Design the housing of a small brushed DC motor. It also closes the magnetic circuit. Datum: outside of the closed end, on the shaft axis; x runs across the round sides, y across the flats.

- Outside: 20 over the arcs, 15 over the flats, and a front pilot 6.15 across, up to 2 high.
- The rear cap meets the rim at 20.5. Its spigot reaches 2.8 inside. On the x axis it has two grooves 2.8 wide, with ramps for holding it down; they start 1.7 inside the rim and lean 60° from the shaft axis.
- Two arc magnets, 19 across outside, 12 long, 2.1 g each, start at 3.5. A spring at −y pushes them round; their upper end faces, sloped 22°, must stop at x ±4.4, y 6.3.
- A bush, 5.225 across with a 7.6 flange, enters from inside and passes on 30 N toward the front.

Parcels get dropped a metre. The drawing press can't strike from the side. We need 2,000,000 a year.

The can must carry flux, locate two magnets and hold a bearing, so one piece of soft steel does all three. DC01, 0.5 thick, deep draws well, and two million a year pay for the transfer tools.

The pilot is an open collar drawn from the same sheet, 1.7 high. Its seat is sized to 5.2, which makes the bush 0.025 tight, and the flat end wall behind it takes the 30 N through the flange.

Two tabs lanced from the upper flat bend in by 22° and meet the magnets' end faces squarely. Their edges curve back toward the open end as a lead-in. A dent in each arc stands 0.6 inside and is cut off square at 3.5, where the magnet butts. All these are struck after drawing and plating, over a mandrel in a second press.

Two rim tabs, 2 wide, fold in by 60° onto the cap's ramps. The upper rim also has a notch 2.8 wide.

The part in CadQuery (millimetres):

```python
"""Can."""

from math import cos, radians, sin, sqrt, tan
import cadquery as cq

FRAME_D = 20
FRAME_FLATS = 15
CAN_L, CAN_T, CAN_CORNER, CAN_NOSE = 20.5, 0.5, 2, 1.9
NOSE_D, NOSE_H, NOSE_EDGE, NOSE_ROOT = 6.15, 1.7, 0.15, 0.3  # front boss: an open collar, the pilot of the 130 frame
NOTCH_W, NOTCH_L = 2.8, 1.5
TAB_W, TAB_L, TAB_SLIT, TAB_ANGLE, TAB_R = 2, 1.9, 0.9, 60, 0.3
LANCE_ROOT, LANCE_W, LANCE_TAIL, LANCE_ANGLE = 1.9, 2.7, 1.7, 22
LANCE_FROM, LANCE_CREST, LANCE_TO = 7.6, 10.5, 14.6
DENT_Z, DENT_R, DENT_DEPTH = 3.5, 1.5, 0.6
BORE_FLAT = FRAME_FLATS / 2 - CAN_T
TAB_ROOT = CAN_L - TAB_L
LANCE_KNEE = cq.Vector(LANCE_ROOT + CAN_T / 2, BORE_FLAT + CAN_T / 2)
NOSE_BORE = 5.2


def polar(radius, angle):
    return radius * cos(radians(angle)), radius * sin(radians(angle))


def frame_section(inset=0.0):
    """The two flats and two arcs of the frame, less an even inset."""
    r, y = FRAME_D / 2 - inset, FRAME_FLATS / 2 - inset
    x = sqrt(r**2 - y**2)
    return (
        cq.Workplane("XY", origin=(0, 0, inset))
        .moveTo(x, y)
        .threePointArc((r, 0), (x, -y))
        .lineTo(-x, -y)
        .threePointArc((-r, 0), (-x, y))
        .close()
    )


def strip_section(workplane, points, thickness, inner_radius):
    """Bent strip seen on edge; the three points lie on its middle."""
    start, knee, end = points
    first, last = (knee - start).normalized(), (end - knee).normalized()
    setback = (inner_radius + thickness / 2) * tan(first.getAngle(last) / 2)
    stations = [(start, first), (knee - first * setback, first), (knee + last * setback, last), (end, last)]
    left = [(p.x - h.y * thickness / 2, p.y + h.x * thickness / 2) for p, h in stations]
    right = [(p.x + h.y * thickness / 2, p.y - h.x * thickness / 2) for p, h in stations]
    return (
        workplane.moveTo(*left[0])
        .lineTo(*left[1])
        .tangentArcPoint(left[2], relative=False)
        .lineTo(*left[3])
        .lineTo(*right[3])
        .lineTo(*right[2])
        .tangentArcPoint(right[1], relative=False)
        .lineTo(*right[0])
        .close()
    )


def drawn_form(inset, length=CAN_L):
    """The solid within the can's outer face (inset 0) or inner face (inset CAN_T)."""
    nose = cq.Workplane("XY", origin=(0, 0, inset)).circle(NOSE_D / 2 - inset).extrude(-NOSE_H)
    return (
        frame_section(inset)
        .extrude(length - inset)
        .edges("|Z")
        .fillet(CAN_CORNER - inset)
        .faces("<Z")
        .edges()
        .fillet(CAN_NOSE - inset)
        .union(nose)
        .edges(cq.selectors.NearestToPointSelector((0, 0, inset)))
        .fillet(NOSE_ROOT + inset)
    )


def lance_outline(root=LANCE_ROOT):
    """A magnet stop seen on the flat; its tail is the magnet's lead-in."""
    crest, tail = LANCE_ROOT + LANCE_W, LANCE_ROOT + LANCE_TAIL
    return (
        cq.Workplane("XZ")
        .moveTo(root, LANCE_TO)
        .lineTo(root, LANCE_FROM)
        .lineTo(crest, LANCE_FROM)
        .lineTo(crest, LANCE_CREST)
        .tangentArcPoint((tail, LANCE_TO), relative=False)
        .close()
    )


def make_can_shell():
    """The can as drawn, trimmed, pierced and sized."""
    notch = cq.Workplane("XZ", origin=(0, 0, CAN_L)).rect(NOTCH_W, 2 * NOTCH_L).extrude(-FRAME_FLATS)
    slits = (
        cq.Workplane("YZ", origin=(0, 0, CAN_L))
        .rarray(TAB_W + TAB_SLIT, 1, 2, 1)
        .slot2D(2 * TAB_L + TAB_SLIT, TAB_SLIT, 90)
        .extrude(FRAME_D, both=True)
    )
    return (
        drawn_form(0)
        .faces("<Z")
        .edges()
        .fillet(NOSE_EDGE)
        .cut(drawn_form(CAN_T, CAN_L + 1))
        .cut(cq.Workplane("XY").cylinder(4 * NOSE_H, NOSE_BORE / 2))
        .cut(notch)
        .cut(slits)
    )


def tab_path():
    """Middle of a rim tab bent inward, as (radius, z) points."""
    middle, bend = FRAME_D / 2 - CAN_T / 2, TAB_R + CAN_T / 2
    setback = bend * tan(radians(TAB_ANGLE / 2))
    leg = TAB_L - bend * radians(TAB_ANGLE) + setback
    knee = cq.Vector(middle, TAB_ROOT + setback)
    return [cq.Vector(middle, TAB_ROOT - CAN_T), knee, knee + cq.Vector(*polar(leg, 90 + TAB_ANGLE))]


def bent_tabs():
    """Both rim tabs, cut from one turned ring."""
    return (
        strip_section(cq.Workplane("YZ"), tab_path(), CAN_T, TAB_R)
        .revolve(360, (0, 0), (0, 1))
        .intersect(cq.Workplane("XY").box(2 * FRAME_D, TAB_W, 4 * CAN_L))
    )


def bent_lance():
    path = [
        LANCE_KNEE - cq.Vector(CAN_T, 0),
        LANCE_KNEE,
        LANCE_KNEE + cq.Vector(*polar(2 * LANCE_W, -LANCE_ANGLE)),
    ]
    sheared = (
        lance_outline(0)
        .extrude(-FRAME_FLATS)
        .rotate(LANCE_KNEE, LANCE_KNEE + cq.Vector(0, 0, 1), -LANCE_ANGLE)
    )
    return strip_section(cq.Workplane("XY"), path, CAN_T, CAN_T).extrude(CAN_L).intersect(sheared)


def dent_form(grown):
    """Half a ball, cut off square where the magnet butts against it."""
    dent = cq.Workplane("XY", origin=(FRAME_D / 2 + DENT_R - DENT_DEPTH, 0, DENT_Z)).sphere(
        DENT_R + grown, angle1=-90, angle2=0
    )
    if grown:
        dent = dent.intersect(cq.Workplane("XY").cylinder(2 * CAN_L, FRAME_D / 2 - CAN_T / 2))
    return dent


can = make_can_shell()

# stops for the magnets' upper horns, lanced before the magnets go in
opening = lance_outline().extrude(-FRAME_FLATS)
can = can.cut(opening).cut(opening.mirror("YZ"))
lance = bent_lance()
can = can.union(lance).union(lance.mirror("YZ"))

# stops for the magnets' front ends
inner, outer = dent_form(CAN_T), dent_form(0)
can = can.union(inner).union(inner.mirror("YZ"))
can = can.cut(outer).cut(outer.mirror("YZ"))

# rim tabs, closed over the cap
can = can.cut(
    cq.Workplane("XY", origin=(0, 0, TAB_ROOT)).box(
        2 * FRAME_D, TAB_W + TAB_SLIT, 2 * TAB_L, centered=(True, True, False)
    )
)
can = can.union(bent_tabs())

result = can
```
